A gearmotor has to hang on the inside of a robot's side wall, with its wheel outside. Design the piece between them. Datum: axle line, and the wall's inner face, positive outward.

The wall is 6.35 mm thick with a 48 mm bore on the axle. It has 3.4 mm holes at (±37, 0) and (±26, ±26), with M3 screws coming from outside. The gearbox is 42 mm across, with a 24.96 mm pilot, 2 long, and four M4 threads, 8 deep, on a 35 mm circle at 45 degrees. The rotating wheel hub, 26 mm across, begins at +7. The robot's floor lies 34.2 mm below the axle.

The wheel loads the shaft with 55 N at +24, and a jammed wheel twists the motor with 4.4 Nm. Keep the gearbox as near the wheel as you can; that spares its bearings. 100 a year.

Two fits must share one axis: the wall's bore and the gearbox's pilot. Milling the plate from 6061 flat bar lets both come from one set-up.

The plate is 84 x 62 mm and 6 mm thick, and its lower edge clears the floor by 3.2 mm. A spigot of 47.92 mm stands 6 mm into the wall's bore, with 0.08 mm play, and stops 1 mm short of the hub. Six M3 threads take the wall's screws.

A pocket in the back, 42.6 mm wide and 4 deep, brings the gearbox 4 mm nearer to the wheel. That leaves 8 mm of metal between pocket and spigot face. The M4 heads are sunk 4.2 mm into it, and 3.8 mm remains under them.

The 25 mm centre bore receives the gearbox's pilot. Chamfers of 0.5 mm lead in gearbox, pilot and spigot.

The model, in CadQuery:

```python
"""Motor plate."""

import cadquery as cq

M3 = 3
M4_FREE = 4.5
LEAD_IN = 0.5
PILOT_PLAY = 0.04  # comes off the gearbox's pilot; twice as much off the plate's spigot
GEARBOX_D = 42
MOTOR_CIRCLE = 35
MOTOR_BOSS_D = 25
WALL_BORE = 48
MOTOR_PLATE_W, MOTOR_PLATE_H, MOTOR_PLATE_T, MOTOR_PLATE_R, MOTOR_PLATE_PILOT = 84, 62, 6, 5, 6
MOTOR_PLATE_SCREWS = [(-37, 0), (37, 0), *[(x, y) for x in (-26, 26) for y in (-26, 26)]]
MOTOR_SINK_D, MOTOR_SINK, HEAD_BORE_D, HEAD_BORE = GEARBOX_D + 0.6, 4, 7.5, 4.2

pilot = (WALL_BORE - 2 * PILOT_PLAY) / 2

# plate and spigot
plate = (
    cq.Workplane("XY")
    .rect(MOTOR_PLATE_W, MOTOR_PLATE_H)
    .extrude(-MOTOR_PLATE_T)
    .edges("|Z")
    .fillet(MOTOR_PLATE_R)
    .faces(">Z")
    .workplane(origin=(0, 0, 0))
    .circle(pilot)
    .extrude(MOTOR_PLATE_PILOT)
    .faces(">Z")
    .edges()
    .chamfer(LEAD_IN)
)

# sink for the motor, and the bore for its boss
plate = (
    plate.faces("<Z")
    .workplane(origin=(0, 0, 0))
    .hole(MOTOR_SINK_D, MOTOR_SINK)
    .faces("<Z")
    .edges(cq.selectors.RadiusNthSelector(-1))
    .chamfer(LEAD_IN)
    .faces("<Z")
    .workplane(offset=-MOTOR_SINK, origin=(0, 0, 0))
    .cskHole(MOTOR_BOSS_D, MOTOR_BOSS_D + 2 * LEAD_IN, 90)
)

# screws
plate = (
    plate.faces(">Z")
    .workplane(origin=(0, 0, 0))
    .polarArray(MOTOR_CIRCLE / 2, 45, 360, 4)
    .cboreHole(M4_FREE, HEAD_BORE_D, HEAD_BORE)
    .pushPoints(MOTOR_PLATE_SCREWS)
    .hole(M3)
)

result = plate
```
